We need the sealing piece for a weighted relief valve inside a Roots vacuum pump. The valve shuts a Ø70 hole in a level iron deck. The seat is the floor of a Ø84 recess round that hole.

Above it sits a stainless poppet with a flat Ø78 underside. A Ø30 spigot projects from its middle, and a Ø35 circlip on the spigot lies at least 4.2 mm below the flat. Your piece goes between flat and clip.

The whole valve weighs 17.5 N. It lifts 20 mm when the pump starts at atmospheric pressure, then drops back. Its guide has some play, so the poppet may come down slightly tilted.

The gas is solvent vapour that may ignite, so steel mustn't knock on iron. Parts stay below 200 °C. Quantity: 300 a year.

This ring has to seal on bare iron, soften the valve's landing and withstand solvents below 200 °C. PTFE does all three. It is turned from tube, with both faces finished.

At Ø78 it bears on a 3.5 mm wide ring of deck round the Ø70 hole and stays 3 mm clear of the recess. The valve's weight presses it with only 17.5 N / 808 mm² = 0.02 MPa, so creep is a small concern.

It hangs loosely on purpose. The Ø30.5 bore has 0.5 mm of play on the spigot, and the 4 mm thickness has at least 0.2 mm between flat and clip. The ring can therefore settle flat on the seat when the poppet is tilted. The play also takes its growth: 4 mm × 0.00013 per K × 180 K = 0.09 mm. The clip still holds it by 1.75 mm on each side. All edges are broken 0.5 mm.

The part in build123d (millimetres):

```python
"""Valve disc. Hangs loosely under the poppet, so that it can grow and finds the seat."""

import collections
from build123d import *

Chamfer = collections.namedtuple("Chamfer", "size")
BREAK = Chamfer(0.5)
FACING_T = 4
FACING_SPIGOT_D = 30
VALVE_PLATE_D = 78


def outline(points, plane=Plane.XZ):
    """A sketch through corners (u, v). A third item is the corner's radius, or its Chamfer."""
    with BuildSketch(plane) as sketch:
        Polygon(*[p[:2] for p in points], align=None)
        for u, v, edge in (p for p in points if len(p) == 3):
            corner = sketch.vertices().sort_by_distance((u, v, 0))[0]
            if isinstance(edge, Chamfer):
                chamfer(corner, edge.size)
            else:
                fillet(corner, edge)
    return sketch.sketch


def turn(*points, mode=Mode.ADD):
    """Revolves a half section of (radius, z) about Z."""
    revolve(outline(points), Axis.Z, mode=mode)


def tube(d, inside, z0, z1, *edge, mode=Mode.ADD):
    """A ring; edge is the Chamfer of its four corners."""
    turn(*[(across / 2, z, *edge) for across, z in ((inside, z0), (d, z0), (d, z1), (inside, z1))], mode=mode)


def plain_ring(d, inside, length, *edge):
    with BuildPart() as ring:
        tube(d, inside, 0, length, *edge)
    return ring.part


result = plain_ring(VALVE_PLATE_D, FACING_SPIGOT_D + 0.5, FACING_T, BREAK)
```
